This piece caps the front of a counter's plinth and carries the uprights of the glazed case above. Customers' shoes and the floor mop reach it. Make 30 a year.

Datum: the counter's front outline, mid-length, and the underside of this piece.
- Below: a plinth board from 50 to 72 mm behind the outline, and four bearers, 22 wide, at ±325 and ±975, from 64 mm back. The bearers are notched to receive this piece: they rise behind it, from 115 back, to height 23, and the notch's inner corner keeps the router's 4 mm round.
- Above, at height 35: uprights and glazing rails, which stand on this piece between 72 and 115 back. Dowels, 10 mm thick, stand 20 mm out of the uprights' feet at ±9, ±973 and ±991 (102 back) and at ±1023 (86 back).
- Behind: a deck edge at 115, top at 35.
- At both ends, 1125 from the middle, the outline turns 90° and a ledge of the same profile continues.

Ornamental brackets will be cut to suit your surface in front of the uprights. The middle upright brings down up to 350 N, between two bearers.

A constant profile that turns a corner calls for a moulding: mahogany, run in one length, mitred at both ends and drilled in a jig.

The section is 97 mm deep and 35 high. The rear 43 mm is flat for the uprights. In front the top falls 22 mm over 54 to a 13 mm nose, so mop water runs off. The nose is rounded to 7 mm above and 3 below, and stands 32 mm in front of the plinth board. The hidden lower rear edge has a 4 mm round, so the notches that receive it can keep a router's corner.

The middle upright stands behind the plinth board, so the ledge has to bridge 650 mm between bearers. Counting only the flat part, less a dowel hole, 350 N gives about 8 MPa, which mahogany carries easily.

Eight dowel holes, 10 mm wide and 21 deep, leave 14 mm of wood below.

CAD program (CadQuery, mm):

```python
"""Ledge front."""

import cadquery as cq

LENGTH = 2250
HL = LENGTH / 2
DOWEL = (10, 40)  # stock beech dowels
PLINTH_H = 128
DECK_Z = 163
LEDGE_IN, LEDGE_NOSE, LEDGE_H = 18, 13, DECK_Z - PLINTH_H
NOTCH_R = 4  # the ledge's hidden edge suits the cutter
POST_IN = 72
POST_T = 43
PILASTER_W = 56
POST_BACK = POST_IN + POST_T
PILASTERS = [k * (HL - POST_BACK - PILASTER_W / 2) for k in (-1, 0, 1)]
PEG_IN, POST_PEGS, PILASTER_PEG = 102, (14, 52), 9  # dowel centres
LEDGE = [(LEDGE_IN, 0), (POST_BACK, 0), (POST_BACK, LEDGE_H), (POST_IN, LEDGE_H), (LEDGE_IN, LEDGE_NOSE)]
SIDES = (-1, 1)

PILASTER_PEGS = [(c + s * PILASTER_PEG, PEG_IN) for c in PILASTERS for s in SIDES]
LEDGE_FRONT_HOLES = PILASTER_PEGS + [(k * (HL - PEG_IN), POST_IN + POST_PEGS[0]) for k in SIDES]

blank = (
    cq.Workplane("YZ")
    .polyline(LEDGE)
    .close()
    .extrude(HL, both=True)
    .edges(cq.selectors.NearestToPointSelector((0, LEDGE_IN, 0)))
    .fillet(3)
    .edges(cq.selectors.NearestToPointSelector((0, POST_BACK, 0)))
    .fillet(NOTCH_R)
    .edges(cq.selectors.NearestToPointSelector((0, LEDGE_IN, LEDGE_NOSE)))
    .fillet(7)
)

# mitred at both ends
mitres = (
    cq.Workplane("XY")
    .polyline([(-HL, 0), (HL, 0), (0, HL)])
    .close()
    .extrude(2 * LEDGE_H, both=True)
)

result = (
    blank.intersect(mitres)
    .faces(">Z")
    .workplane(origin=(0, 0, LEDGE_H))
    .pushPoints(LEDGE_FRONT_HOLES)
    .hole(DOWEL[0], DOWEL[1] / 2 + 1)
)
```
